- Stops warm exhaust air from leaking back into a drone's pod where a removable deck meets a fixed air duct.
- Datum: middle of the duct's mouth.
- Duct: mouth 84 × 196 with 4 mm corners, and a flat flange 8 wide round it, with two notches 3.6 wide and 10 deep in one long side, 55 either side of its middle, for the fans' leads. The seal stays on this flange.
- Deck: flat plywood, 4 mm above the flange when screwed down. It lifts straight off with two fans and their 3 mm leads on it, through an opening with 5 mm to spare on each long side, so no hand reaches under it; the fans fill 80 × 190 of the mouth.
- Pressure across the joint: up to 480 Pa.
- The deck and duct may each be out by some tenths of a millimetre.
- Warm, damp air; vibration from the fans.
- 60 a year.

The gap is never quite even and the pressure is tiny, so a soft gasket does the job. I use soft polyurethane foam, 6 mm thick, of the polyether kind: the polyester kind crumbles in warm, damp air. The 4 mm gap squeezes it by a third, which leaves 2 mm to take up errors in the deck and duct without loading either much.

The ring is 8 mm wide, the full width of the flange, so it has the most area for glue and the longest leak path. Outside it measures 100 × 212 with 12 mm corners. Inside it matches the duct's mouth, 84 × 196, and the fans pass with 2 mm clear on each long side and 3 mm at each end.

It is laser-cut from sheet as one closed ring, so there is no butt joint to leak besides the two slits for the fans' leads.

Left closed, the ring would bar the fans' leads from their notches. They come down with the deck, and a 3 mm lead caught on top of the foam leaves it only 1 mm of the 4 mm gap. So a knife slit runs right across it at each notch, 55 mm either side of the middle of that long side. No hand can tuck the leads in under the deck, so each is drawn straight out from its fan and tied under a block. I ask the deck's designer for these two blocks, 10 mm high and 8 mm square, glued to the deck's underside just outside the flange. That holds the lead's underside 13 mm below the deck, 1 mm above the notch's floor. As the deck comes down, the lead presses through its slit, and the foam closes over it. The notches are 10 mm deep, so each also gets a glued-in plug of the same foam, slit in line with the ring, to close it round the lead. A plug is 3.6 mm wide, 10 mm deep and 6 mm long, the thickness of the sheet. The slits are cut from above once the ring and plugs are glued down. They go 15 mm deep, as far as the lead's underside, and leave the last 1 mm of each plug whole.

The part in build123d (millimetres):

```python
"""Fan seal."""

from build123d import *

STACK_Y = -315
FAN_DUCT = (84, 196)
DUCT_FLANGE = 7
FAN_SEAL_T = 6
NOTCH, NOTCH_YS = (3.6, 10), (-55, 55)  # for the fans' leads, in the duct's right side: width and depth, and y
SLIT, PLUG_FOOT = 0.2, 1  # a knife's cut, drawn as a thin gap; what it leaves whole of each plug
CUT = Mode.SUBTRACT


def about(width, middle=0):
    return middle - width / 2, middle + width / 2


def rounded(xs, ys, radius):
    with BuildSketch() as face:
        with Locations((sum(xs) / 2, sum(ys) / 2)):
            RectangleRounded(abs(xs[1] - xs[0]), abs(ys[1] - ys[0]), radius)
    return face.sketch


def fan_duct_plan(grow, y=STACK_Y):
    return rounded(about(FAN_DUCT[0] + 2 * grow), about(FAN_DUCT[1] + 2 * grow, y), 4 + grow)


with BuildPart() as seal:
    with BuildSketch():
        add(fan_duct_plan(DUCT_FLANGE + 1, 0))
        add(fan_duct_plan(0, 0), mode=CUT)
    extrude(amount=FAN_SEAL_T)
    (width, depth), inside = NOTCH, FAN_DUCT[0] / 2
    with Locations(*[(inside, y, 0) for y in NOTCH_YS]):  # plugs from the same sheet, which fill the notches
        Box(FAN_SEAL_T, width, depth, align=(Align.MIN, Align.CENTER, Align.MAX))
    with Locations(*[(inside - 1, y, PLUG_FOOT - depth) for y in NOTCH_YS]):  # slits that let the leads down through ring and plugs
        Box(DUCT_FLANGE + 3, SLIT, depth - PLUG_FOOT + FAN_SEAL_T + 1, align=(Align.MIN, Align.CENTER, Align.MIN), mode=CUT)

result = seal.part
```
